Each of the four guide columns of a lifting deck needs an end stop on top. If the limit switch fails, the deck's guide tubes run up against these stops and stall the lift.

From the column's upper end:
- The column is 30 mm in diameter, with an M8 thread in its end.
- The guide tube slides round it. Its bore is 40 mm in the upper part and narrows to 31 mm at a shoulder, which is to be caught. The shoulder's inner edge has a 0.5 mm chamfer.
- With the deck down, the deck's sheet lies 8 mm above the column's end.

The stalled lift pushes up with 33 kN over all columns, so count on 8.3 kN here. This happens rarely. Dry indoor air. 800 a year.

A thick disc held by one countersunk M8 screw fits the 8 mm of height. It is 6 mm thick and the screw lies flush, so 2 mm stay free under the deck's sheet.

At 38 mm it passes through the 40 mm bore and overlaps the 31 mm shoulder by 3.5 mm all round. Less the 0.5 mm chamfers on cap and shoulder, that is about 270 mm² of contact: 31 MPa at 8.3 kN.

Bending decides the material. The force acts at a radius of about 17 mm, 8 mm outside the screw head's rim. Spread over the rim's 56 mm, it gives 8,300 x 8 / (56 x 6²/6) = about 200 MPa. Heat-treated 42CrMo4 bears that with a wide margin. The M8 screw then carries 8,300/36.6 = 227 MPa.

The cap is turned from bar, drilled 9 mm, countersunk and blackened.

The model, in FreeCAD:

```python
"""Column cap. z is the height above the ground: the column's upper end lies at z = 278."""

import FreeCAD as App
import Part
from FreeCAD import Vector

SCREW_TOP = 284
COLUMN_TOP = 278
COLUMN_CAP, COLUMN_CAP_BORE = 38, 9
SUNK_HEAD = 2.24

edge = 0.5
outer = COLUMN_CAP / 2
bore = COLUMN_CAP_BORE / 2
head = SUNK_HEAD * 8 / 2

# Half section with its chamfers and the 90 degree countersink for the M8 screw
points = [
    Vector(bore, 0, COLUMN_TOP + edge),
    Vector(bore, 0, SCREW_TOP - (head - bore)),
    Vector(head, 0, SCREW_TOP),
    Vector(outer - edge, 0, SCREW_TOP),
    Vector(outer, 0, SCREW_TOP - edge),
    Vector(outer, 0, COLUMN_TOP + edge),
    Vector(outer - edge, 0, COLUMN_TOP),
    Vector(bore + edge, 0, COLUMN_TOP),
]
half_section = Part.Face(Part.makePolygon(points + points[:1]))
cap = half_section.revolve(Vector(0, 0, 0), Vector(0, 0, 1), 360)

result = cap
Part.show(result)
```
